Hoses are screwed in and out of an air tool many times. This replaceable piece takes that wear in place of the tool's body.
- Body: M18 × 1 hole, tapped 13 mm deep and drilled 14.5 mm deep from a flat rear face. The thread is cleared to 18.5 mm for the first 2 mm. Sealant goes on this thread.
- Hose nipple: male G1/4, which needs 12 mm of full thread.
- Air at 6 bar passes through to a 5 mm feed hole beyond.
- Loads: 30 Nm from tightening the nipple, and a 300 N tug on the hose.
- It must be fitted with an ordinary key or spanner.
- Behind the rear face it may stand out 10 mm and reach 12 mm from its axis, since a lever swings above.
- 6,000 a year, used outdoors.

Two threads, one inside the other, decide this piece. I turn it from C45 bar and blacken it.

The shank is 14 mm long, half a millimetre short of the hole's floor, with a plain 16.5 mm tip that leads it into the thread. The G1/4 thread runs 14 mm deep from the rear, so 12 mm are full. Between the two threads 1.8 mm of wall remains, about 85 mm². Tightening to 30 Nm pulls on it with roughly 30 / (0.2 × 0.018) = 8.3 kN, or 100 MPa. With twist and the tug I estimate 170 MPa.

A spanner would need flats on a collar with little room, so I broach a hexagon for a 10 mm key through the floor. The air uses the same opening.

A 20 mm flange stops the piece on the body's face. The 18 mm collar behind it has 56 straight ribs. In total 6 mm stands out.

The model, in FreeCAD:

```python
"""Inlet bushing, built along X from its inner end; the body's rear face lies at x = 14."""

import FreeCAD as App
import Part
from FreeCAD import Vector
from math import cos, radians, sin, tan

THREAD_LEAD, EDGE = 0.7, 0.4  # chamfers
COLLAR_D = 18
COLLAR_L = 6
FLANGE_D = 20
FLANGE_L = 1.5
RIBS, RIB_DEPTH = 56, 0.4  # straight knurl
INLET_THREAD = 18
INLET_SHANK = 14
INLET_TIP_D = 16.5
INLET_TIP_L = 2.5
INLET_BORE, KEY_AF = 10.3, 10.1  # socket for a 10 mm hex key
PIPE_D = 13.157
PIPE_DRILL = 11.8
PIPE_DEPTH = 14
PIPE_DRILL_DEPTH = 16
INLET_L = INLET_SHANK + COLLAR_L

ORIGIN, X_AXIS = Vector(0, 0, 0), Vector(1, 0, 0)


def drill_point(d):
    return d / 2 / tan(radians(59))


def face(points):
    return Part.Face(Part.makePolygon(points + points[:1]))


floor, ribs_from = INLET_L - PIPE_DRILL_DEPTH, INLET_SHANK + FLANGE_L
profile = [
    (0, INLET_BORE / 2),
    (0, INLET_TIP_D / 2 - EDGE),
    (EDGE, INLET_TIP_D / 2),
    (INLET_TIP_L, INLET_TIP_D / 2),
    (INLET_TIP_L + THREAD_LEAD, INLET_THREAD / 2),
    (INLET_SHANK, INLET_THREAD / 2),
    (INLET_SHANK, FLANGE_D / 2),
    (ribs_from - EDGE, FLANGE_D / 2),
    (ribs_from, FLANGE_D / 2 - EDGE),
    (ribs_from, COLLAR_D / 2),
    (INLET_L - EDGE, COLLAR_D / 2),
    (INLET_L, COLLAR_D / 2 - EDGE),
    (INLET_L, PIPE_D / 2),
    (INLET_L - PIPE_DEPTH, PIPE_D / 2),
    (INLET_L - PIPE_DEPTH, PIPE_DRILL / 2),
    (floor, PIPE_DRILL / 2),
    (floor - drill_point(PIPE_DRILL - INLET_BORE), INLET_BORE / 2),
]
inlet = face([Vector(x, r, 0) for x, r in profile]).revolve(ORIGIN, X_AXIS, 360)

groove = face([
    Vector(ribs_from, COLLAR_D / 2 + RIB_DEPTH, 0),
    Vector(ribs_from, COLLAR_D / 2, RIB_DEPTH),
    Vector(ribs_from, COLLAR_D / 2 - RIB_DEPTH, 0),
    Vector(ribs_from, COLLAR_D / 2, -RIB_DEPTH),
]).extrude(X_AXIS * COLLAR_L)
knurl = [groove.rotated(ORIGIN, X_AXIS, 360 * i / RIBS) for i in range(RIBS)]

key_r = KEY_AF / 2 / cos(radians(30))
socket = face([
    Vector(0, key_r * cos(radians(a)), key_r * sin(radians(a)))
    for a in range(0, 360, 60)
]).extrude(X_AXIS * INLET_L)

result = inlet.cut(knurl).cut(socket)
Part.show(result)
```
